An encoder cover closes the rear of a motor that is hosed down. This piece seals the cover against the motor's flat rear shield. Positions are from the shaft's axis, y up.
- The cover has a recess 1.2 deep between x = -43 and 43, open above and below. Metal beyond it meets the shield.
- The seal must surround a 66 mm round spigot and, above it, a wire channel. The channel is 34.7 wide up to y = 40.8, then 23.7 wide up to y = 44.8.
- Above the spigot the cover is 46 wide and ends at y = 48.5. Elsewhere it reaches at least radius 41.
- Four M4 screws at (±49, ±19.5) close the joint.
- The cover comes off for service, and the seal must stay in place on it.
- IP65, oil mist, up to 100 °C; 20,000 a year.

Because the metal lands set the gap at 1.2 mm, thickness alone decides the squeeze: 1.5 mm of NBR gives a fifth. A flat shape in oil-resistant sheet is cheapest cut on a steel-rule die.

I make it a band 4 mm wide and not a full plate, so the screws squeeze little rubber. Its round part starts at 66.4 mm and clears the spigot. Round the channel the opening is 36 mm wide and ends at y = 44.5, so the top strip laps 0.3 mm over the channel and just reaches the cover's edge at 48.5.

A band this narrow would wander during fitting. Four nubs at y = ±14 reach out to 85.6 mm across and keep it central and square in the 86 mm recess. They don't set its height, as the recess is open above and below, and the round part clears the spigot by only 0.2 mm. So a round plug in the cover's spigot bore, standing out past the recess, centres the gasket while it is stuck down. The sheet has adhesive on one face, which keeps the gasket on the cover when that is lifted off.

CAD program (CadQuery, mm):

```python
"""Cap gasket. A narrow band round the spigot and the channel. Four nubs centre it sideways in the cap's recess, where its adhesive back keeps it."""

import cadquery as cq

CAP_SPIGOT_D = 66
GASKET_T = 1.5
CAP_RECESS_W, CAP_GASKET_W, GASKET_PLAY, NUB_Y = 86, 4, 0.4, 14
SEAT_W = 38
SEAT_H = 48.5


def outline(grow):
    spigot = cq.Workplane("XY").circle((CAP_SPIGOT_D + GASKET_PLAY) / 2 + grow).extrude(GASKET_T)
    channel = (
        cq.Workplane("XY")
        .box(SEAT_W - 2 + 2 * grow, SEAT_H - CAP_GASKET_W + grow, GASKET_T, centered=(True, False, False))
        .edges("|Z")
        .fillet(2 + grow)
    )
    return spigot.union(channel)


nubs = (
    cq.Workplane("XY")
    .pushPoints([(0, NUB_Y), (0, -NUB_Y)])
    .rect(CAP_RECESS_W - GASKET_PLAY, CAP_GASKET_W)
    .extrude(GASKET_T)
    .edges("|Z")
    .fillet(1)
)

gasket = nubs.union(outline(CAP_GASKET_W)).cut(outline(0))

result = gasket
```
